- A pool robot sucks dirt through a mouth 150 mm long in its flat underside. This part stirs up settled dirt just beside the mouth.
- The underside is the datum. The pool's floor, a vinyl liner that must not be marked, lies 14 mm below it.
- The part's centre line runs parallel to the mouth, 10 mm from its flared edge.
- Four holes of 4 mm lie on that line at ±35 and ±65 mm from the middle. They pass through bosses 7 mm deep, and can be reached from above at assembly.
- The robot travels both ways at about 0.2 m/s, and may ride over small steps.
- Water must still reach the mouth from this side.
- It should be replaceable without tools.
- Quantity: 100,000 a year, in chlorinated water.

The part has to bend both ways and spare the liner, so I mould it in TPE, which also lets it carry its own fasteners.

A blade 148 mm long hangs to 1.5 mm above the floor. It stirs the dirt without dragging on a flat liner and folds over a step. It tapers from 2.2 mm at the root to 1.2 mm at the tip, so the bend spreads over its height instead of gathering at the root, and it draws from the mould. Eleven round notches, 4 mm wide and 12 mm apart, let water and larger bits through to the mouth.

The foot is 8 mm wide and 2 mm thick, and lies flat on the underside. From it rise four pegs of 4.2 mm, a light squeeze in the 4 mm holes. Their heads swell to 4.9 mm just past the 7 mm bosses and taper to 3 mm. They are pulled through by hand from above. A head alone would leave nothing to pull: when it jams in the mouth of its hole, its tip is still 5 mm below the top of the boss. So each head runs out into a tail 20 mm long, of which 14 mm then stands out above the boss to grip. It tapers from 3 mm to 2.6 mm, so it slips through the hole and draws from the mould. The tail stays on, so a new scraper needs no tools either. A firm pull from below brings the pegs out again.

The model, in FreeCAD:

```python
"""Scraper."""

import FreeCAD as App
import Part
from FreeCAD import Vector

FLOOR = 14
MOUTH_L = 150
SILL_Z = 20
SCRAPER_PEGS = (-65, -35, 35, 65)
SCRAPER_NOTCHES = 11
SCRAPER_PITCH = 12


def oblong(x0, x1, y0, y1, z):
    return Part.makePolygon([Vector(x0, y0, z), Vector(x1, y0, z), Vector(x1, y1, z), Vector(x0, y1, z), Vector(x0, y0, z)])


def drafted(x0, x1, y0, y1, *levels):
    """An outline lofted straight through levels of (height, growth)."""
    wires = [oblong(x0 - grow, x1 + grow, y0 - grow, y1 + grow, height) for height, grow in levels]
    return Part.makeLoft(wires, True, True)


def rounds(places, z0, z1, d0, d1=None):
    """A round boss at each place, d0 across at z0 and d1 at z1."""
    if d1:
        return [Part.makeCone(d0 / 2, d1 / 2, z1 - z0, Vector(x, y, z0)) for x, y in places]
    return [Part.makeCylinder(d0 / 2, z1 - z0, Vector(x, y, z0)) for x, y in places]


# Z = 0 is the robot's underside, and the pegs point up
base = Part.makeBox(MOUTH_L, 8, 2, Vector(-MOUTH_L / 2, -4, -2))
base = base.makeFillet(2, [e for e in base.Edges if e.BoundBox.ZLength > 1])

blade = drafted(-MOUTH_L / 2 + 1, MOUTH_L / 2 - 1, -0.6, 0.6, (1.5 - FLOOR, 0), (-2, 0.5))
notches = []
for i in range(SCRAPER_NOTCHES):
    x = (i - (SCRAPER_NOTCHES - 1) / 2) * SCRAPER_PITCH
    notches.append(Part.makeCylinder(2, 4, Vector(x, -2, 1.5 - FLOOR), Vector(0, 1, 0)))
blade = blade.cut(notches)

pegs, grip = [(x, 0) for x in SCRAPER_PEGS], SILL_Z + 1 - FLOOR
parts = [blade]
parts += rounds(pegs, 0, grip, 4.2)
parts += rounds(pegs, grip, grip + 3, 4.9, 3)  # barbed heads, which hold above the bosses
parts += rounds(pegs, grip + 3, grip + 23, 3, 2.6)  # tails, by which the heads are pulled through

result = base.multiFuse(parts).removeSplitter()
Part.show(result)
```
